A robot's forearm leaves its elbow joint at a right angle, and this hollow corner connects the two. Measured from the point where both axes cross, the joint's seam plane lies at 64.2 mm and the forearm tube's at 64.5 mm. Both mates are toothed and held by two-part clamps on 2 mm high, 30° wedge ridges: the joint's neck is 89 mm outside and 78 mm inside with twelve teeth, the tube's is 74 mm and 64 mm with fourteen, and at each seam the wide tooth points toward the other arm of the corner. A rubber ring over each clamp ends against this part 6.5 mm from the seam, 113.4 mm across at the joint and 99 mm at the tube. The joint gives up to 150 Nm, and its brake can pass up to 330 Nm before it slips; five wires pass through, the place is indoors at IP54, and 3,000 are wanted a year.

A corner this short leaves no room for a bent tube with welded ends, so I cast it in A356. The gravity die parts in the plane of the bend, where the round outside releases freely, and a sand core forms the inside.

The bend starts 113 mm across at the joint and narrows to 98.6 mm at the tube. Its centre line has a radius of about 58 mm, only 1.5 mm more than the first section's own radius, so it can hardly be tighter without folding into itself.

The wall is 4 mm, but thins to about 3.4 mm on the inside of the bend near the joint, which a gravity die still fills over so short a stretch. In the tube's neck, 74 mm outside and 64 mm inside, even the brake's 330 Nm gives only about 330,000 x 37 / 648,000 = 18.8 MPa, so casting sets the thickness of the bend.

The weak spot is the flat end wall round that neck. There 330 Nm pulls with up to 330,000 / (π x 37²) = 77 N/mm, 8.3 mm from the room's edge. With both edges taken as stiff, that bends the 4 mm wall by 77 x 8.3 / 2 = 320 Nmm per mm, or 6 x 320 / 4² = 120 MPa. A356 aged to T6 yields at about 200 MPa, so it holds. But 150 Nm still gives 54 MPa there, time and again. By the handbook's curves for a stepped bar, a nearly sharp corner of 0.2 mm would raise that about 2.5 times, to 135 MPa, while A356 from a gravity die endures only some 90 MPa. So I round the room's edges at both end walls by 3 mm, and the foot of each neck by 0.8 mm, as the clamp's side runs 1 mm from the wall. At the foot that leaves about 1.55 x 54 = 84 MPa: a narrow margin, but 150 Nm is the most that the joint gives, not the load of every move. Walls of 4 mm close the room down to each neck's bore. Necks, ridges and tooth recesses are machined after casting, as they fix the angle between the axes.

CAD program (CadQuery, mm):

```python
"""Elbow piece."""

import math
import cadquery as cq

ELBOW_OFFSET = 131.2
LEAD_IN = 0.4
LARGE = dict(output=67, band=6.5)
SEAM = dict(neck=44.5, bore=39, teeth=12)
ELBOW_SEAM = dict(neck=37, bore=32, teeth=14)
FLANK = math.tan(math.radians(30))
RIDGE = dict(height=2, near=3, far=3.6)
TOOTH = dict(root=1.6, face=1.2, apex=-1.3, key_apex=-1.8, key_relief=0.3)  # each spans the whole wall of its neck; the wide one only clocks the seam, and bears on nothing
ELBOW_PORT = 64.5
ELBOW_SEAT = ELBOW_OFFSET - LARGE["output"]
ELBOW_ROWS = (56.5, 55, 53.5, 52, 50.8, 49.8, 49.3)  # radius at each 15 degrees of the bend
ELBOW_WALL = 4
ELBOW_ROUND = 3  # on the room's edges at both end walls
NECK_FOOT = 0.8  # the round at the foot of each neck, 0.2 clear of the clamp


def recessed_neck(neck, bore, teeth):
    """A neck with the wedge that a clamp grips, and recesses for the teeth of the other side; the seam is at z = 0."""
    band, face = LARGE["band"], TOOTH["face"]
    run, crest = RIDGE["height"] * FLANK, neck + RIDGE["height"]
    sunk = -band - 1  # the neck's root lies in the end wall, so that its foot can be rounded
    ring = (
        cq.Workplane("XZ")
        .moveTo(bore, sunk)
        .lineTo(bore, face - LEAD_IN)
        .lineTo(bore + LEAD_IN, face)
        .lineTo(neck, face)
        .lineTo(neck, run - RIDGE["near"])
        .lineTo(crest, -RIDGE["near"])
        .lineTo(crest, -RIDGE["far"])
        .lineTo(neck, -RIDGE["far"] - run)
        .lineTo(neck, NECK_FOOT - band)
        .tangentArcPoint((NECK_FOOT, -NECK_FOOT))
        .lineTo(neck + 2, -band)
        .lineTo(neck + 2, sunk)
        .close()
        .revolve(360, (0, 0), (0, 1))
    )
    high = TOOTH["root"] + 0.3
    for k in range(teeth):
        apex = TOOTH["apex"] if k else TOOTH["key_apex"] - TOOTH["key_relief"]
        half_width = (high - apex) / FLANK
        recess = (
            cq.Workplane("YZ", origin=(bore - 2, 0, 0))
            .polyline([(0, apex), (half_width, high), (-half_width, high)])
            .close()
            .extrude(neck - bore + 3)
            .rotate((0, 0, 0), (0, 0, 1), 360 * k / teeth)
        )
        ring = ring.cut(recess)
    return ring


def elbow_bend(inset):
    """The quarter bend from the joint's rubber ring to the forearm tube's; inset gives the room inside."""
    reach, rise = ELBOW_PORT - LARGE["band"], ELBOW_SEAT - LARGE["band"]
    sections = []
    for k, r in enumerate(ELBOW_ROWS):
        a = math.radians(15 * k)
        plane = cq.Plane(
            origin=(reach * (1 - math.cos(a)), 0, rise * (1 - math.sin(a))),
            xDir=(math.cos(a), 0, math.sin(a)),
            normal=(math.sin(a), 0, -math.cos(a)),
        )
        sections.append(cq.Workplane(plane).circle(r - inset).val())
    return cq.Workplane(obj=cq.Solid.makeLoft(sections))


ELBOW_ENDS = (
    (SEAM, cq.Location(cq.Vector(0, 0, ELBOW_SEAT))),
    (ELBOW_SEAM, cq.Location(cq.Plane(origin=(ELBOW_PORT, 0, 0), xDir=(0, 0, 1), normal=(1, 0, 0)))),
)


def elbow_room():
    depth, size = LARGE["band"] + ELBOW_WALL, 200
    between_walls = cq.Workplane("XY").box(size, size, size).translate(
        (ELBOW_PORT - depth - size / 2, 0, ELBOW_SEAT - depth - size / 2)
    )
    return elbow_bend(ELBOW_WALL).intersect(between_walls).faces("%PLANE").edges().fillet(ELBOW_ROUND)


elbow = elbow_bend(0)
for seam, at in ELBOW_ENDS:
    opening = cq.Workplane("XY").circle(seam["bore"]).extrude(-(LARGE["band"] + ELBOW_WALL + 1))
    elbow = elbow.cut(opening.val().moved(at))
elbow = elbow.cut(elbow_room())
for seam, at in ELBOW_ENDS:
    elbow = elbow.union(recessed_neck(**seam).val().moved(at))

result = elbow
```
